Design the bracket that carries a front caster, a bumper guide and a bumper switch on our towing cart. Each cart needs a left and a right one: 600 a year.

Measure x outward from the cart's centre line and y rearward from its front posts. Two 28 mm pipes run along y above the bracket, at x 125 and 275, with their undersides level.
- Caster: four M8 holes at x 215 and 275, y 75 and 155. The outer two bolts also pass through the pipe.
- Inner pipe: a saddle with M5 screws at x 98 and 152, y 80, and an M6 screw from above at y 100.
- Guide block, below: M4 screws at x 114 and 150, y 97.5 and 157.5.
- Switch, below: M4 screws at x 171 and 186, y 197.5. It must need no setting against the guide.
- Two 3 mm spring pins (ISO 8752) at x 120 and 144, y 187.5.

The caster carries up to 450 N and trails 42 mm in any direction. Dry indoor use.

Everything bolts to one level, so a flat plate does the job. Flat also means that one part serves both sides: turned over, the left bracket is the right one, and the tapped holes work from either face.

I laser-cut it from 5 mm S235. The plate spans 150 mm between the pipes. With the caster trailing inward, 450 N acts 72 mm from the outer pipe: 450 × 72 × 78 / 150 = 17 N m. Across the caster holes 88 mm of width is left, which gives under 50 MPa.

The M4, M5 and M6 holes are tapped in the plate, so no nuts are needed above the guide block. The switch holes are drilled in the same jig as the block's, which fixes the switch to the rod without adjustment. The pin holes are drilled to 3 mm for a press fit. Behind the caster the outline steps in and leaves only a tail for pins and switch. Zinc plating with a yellow passivation is enough indoors.

The model, in CadQuery:

```python
"""Front bracket. Carries a front caster, a bumper bearing and a bumper switch; turned over, it serves the other side."""

import cadquery as cq

SIDES = (-1, 1)
CLEAR = {3: 3.4, 4: 4.5, 5: 5.5, 6: 6.6, 8: 9}  # clearance holes
SADDLE_HOLE = 27
HALF_W = 275
RAIL_X = 125
CASTER_HOLES = (60, 80)
FRONT_CASTER_Y = 115
REAR_CASTER_Y = 790
BRACKET_T = 5
FRONT_BRACKET_X, FRONT_BRACKET_Y, FRONT_SADDLE_Y = (88, 292), (64, 212), 80
BUMPER_X = 132
SLIDE_Y = 85
SLIDE = (50, 85, 38.5)
SLIDE_HOLES = (36, 60)
ROD_END = 197
BUFFER_Y = SLIDE_Y + SLIDE[1]
BUFFER_T = 12
BUFFER_PLATE_T = 3
KEEPER_PIN = 3
KEEPER_X = 12
KEEPER_GAP = 1
KEEPERS = [(BUMPER_X + s * KEEPER_X, BUFFER_Y + BUFFER_T + BUFFER_PLATE_T + KEEPER_GAP + KEEPER_PIN / 2) for s in SIDES]
SWITCH_Y = ROD_END + 0.5
SWITCH_SCREW_X = (171, 186)
TRAY_SCREW_Y = (100, 496)

CASTER_BOLT_Y = [y + s * CASTER_HOLES[1] / 2 for y in (FRONT_CASTER_Y, REAR_CASTER_Y) for s in SIDES]
SLIDE_SCREWS = [(s * SLIDE_HOLES[0] / 2, (SLIDE[1] + k * SLIDE_HOLES[1]) / 2) for s in SIDES for k in SIDES]
CASTER_INNER_X = HALF_W - CASTER_HOLES[0]

(x0, x1), (y0, y1) = FRONT_BRACKET_X, FRONT_BRACKET_Y
result = (
    cq.Workplane("XY")
    .polyline([(x0, y0), (x1, y0), (x1, y1 - 42), (x1 - 76, y1 - 42), (x1 - 94, y1), (x0 + 74, y1), (x0 + 60, y1 - 18), (x0 + 26, y1 - 18), (x0, y1 - 42)])
    .close()
    .extrude(BRACKET_T)
    .edges("|Z")
    .fillet(5)
    .faces(">Z")
    .workplane(origin=(0, 0, 0))
    .pushPoints([(x, y) for x in (CASTER_INNER_X, HALF_W) for y in CASTER_BOLT_Y[:2]])
    .hole(CLEAR[8])
    .pushPoints([(BUMPER_X + x, SLIDE_Y + y) for x, y in SLIDE_SCREWS])
    .hole(4)
    .pushPoints([(RAIL_X + s * SADDLE_HOLE, FRONT_SADDLE_Y) for s in SIDES])
    .hole(5)
    .pushPoints([(RAIL_X, TRAY_SCREW_Y[0])])
    .hole(6)
    .pushPoints([(x, SWITCH_Y) for x in SWITCH_SCREW_X])
    .hole(4)  # jig-drilled with the bearing's holes, so the switch needs no setting
    .pushPoints(KEEPERS)
    .hole(KEEPER_PIN)
)
```
